- Purpose: seal a flat joint between a servo motor's housing and its rear cover to IP65.
- Both faces are machined and 55 mm square, with corner chamfers of 3 mm on the cover and 3.4 mm on the housing. They stop 0.55 mm apart on metal.
- The housing's face is open inside, to a 47.4 mm square room and a 48 mm round seat for the spigot. At each land a boss carries the gasket, and reaches 4.7 mm from the screw's axis toward the room.
- Datum: the motor's axis. The cover has a 47.9 mm round spigot through the joint.
- Two round metal lands, 5.5 mm across, cross the gap at (−20.7, 20.7) and (20.7, −20.7).
- Only two screws close the joint, one on each land, so little force reaches the other corners.
- The cover is opened for service, and the gasket should be reusable.
- 5,000 a year.

Two screws can't squeeze a solid rubber sheet evenly round a 55 mm square. Closed-cell EPDM foam needs little pressure and recovers when the cover comes off.

The sheet is 0.8 mm thick. In the fixed 0.55 mm gap it is squeezed by 31%, however hard the screws are tightened. It is cut on a steel-rule die, which suits a flat shape with plain holes.

The outline is 54.6 mm square, 0.2 mm inside the metal on each side, so no edge shows. The 48.2 mm opening slips over the spigot, which centres the gasket. That leaves a band 3.2 mm wide at the narrowest flat. Two 5.8 mm holes clear the lands by 0.15 mm all round and stop the gasket turning. About 2.3 mm of foam remains between each hole and the opening. The housing's boss backs it only to 4.7 mm from the screw's axis, which leaves a squeezed band 4.7 − 2.9 = 1.8 mm wide at its narrowest, so the seal runs inside the screws too.

CAD program (CadQuery, mm):

```python
"""Cover gasket."""

import cadquery as cq

FRAME = 55
CORNER = 3  # chamfer along the cover's edges
GASKET_T = 0.8
COVER_SCREWS = [(-20.7, 20.7), (20.7, -20.7)]
COVER_PILOT_D = 48
LAND_D, LAND_PLAY = 5.5, 0.3  # each cover screw clamps the cover on a land that stands through the gasket


def octagon(width, corner, thickness):
    """A square with chamfered corners."""
    return (
        cq.Workplane("XY")
        .box(width, width, thickness, centered=(True, True, False))
        .edges("|Z")
        .chamfer(corner)
    )


gasket = (
    octagon(FRAME - 0.4, CORNER + 0.4, GASKET_T)
    .faces(">Z")
    .workplane(origin=(0, 0, GASKET_T))
    .hole(COVER_PILOT_D + 0.2)
    .faces(">Z")
    .workplane(origin=(0, 0, GASKET_T))
    .pushPoints(COVER_SCREWS)
    .hole(LAND_D + LAND_PLAY)
)

result = gasket
```
